Gold wire as thin as 25 µm is drawn off the end of a standing spool. It runs outward over an edge, then inward to a glass tube on the spool's axis. The part wanted closes the spool's end and is that edge. A scratch or burr there breaks the wire.

From the spool's upper face, on its axis:

- Spool: flange Ø57, bore Ø48.8. The holder's hub fills the bore up to 6 below the face.
- Glass tube: Ø4, passing through, with a flared mouth of Ø12 at 22 above. A rubber ring on the tube holds the part down.
- Dust cover: Ø74 inside, 28 high.
- Spools are changed by hand, without tools.

Yearly need: 150.

The wire must clear the spool's flange on its way out, so the cap's rim is Ø64, 3.5 mm beyond the flange all round. That leaves 5 mm to the dust cover, enough for the wire to swing round.

The rim is 3 mm thick and both its edges are rounded to 1.4 mm, 56 times the diameter of a 25 µm wire. It is polished and plated bright, since the wire slides over it all the time. From the rim the top rises only 2 mm toward the middle, so the wire runs free up to the tube's mouth.

A spigot of Ø48.6, 4 mm deep, centres the cap in the spool's bore. It ends 2 mm above the holder's hub, so the cap always seats on the spool. The 4.1 mm bore lets the glass tube through. All of it is round, so it is turned from a slug of 6061.

The part in OpenSCAD (millimetres):

```openscad
// Spool cap. The wire runs off over its polished rim.
// z = 0 is the underside of the spool's holder, 36 below the spool's upper face; z points up.

$fn = 192;

SPOOL_SPIGOT_R = 24.3;
SPOOL_TOP = 36;

bore_r = 2.05;
spigot_bottom = 32;
cap_r = 32;
rim_height = 3;
rim_fillet = 1.4;
cap_top = 41;
eps = 0.01;

module spigot_profile() {
    translate([bore_r, spigot_bottom])
        square([SPOOL_SPIGOT_R - bore_r, SPOOL_TOP - spigot_bottom + eps]);
}

// Only the two corners at the rim are rounded; the triangle keeps the bore's corners sharp.
module flange_profile() {
    hull() {
        offset(r = rim_fillet) offset(delta = -rim_fillet)
            polygon([
                [bore_r, SPOOL_TOP],
                [cap_r, SPOOL_TOP],
                [cap_r, SPOOL_TOP + rim_height],
                [bore_r, cap_top]
            ]);
        polygon([
            [bore_r, SPOOL_TOP],
            [SPOOL_SPIGOT_R, SPOOL_TOP],
            [bore_r, cap_top]
        ]);
    }
}

rotate_extrude()
    union() {
        spigot_profile();
        flange_profile();
    }
```
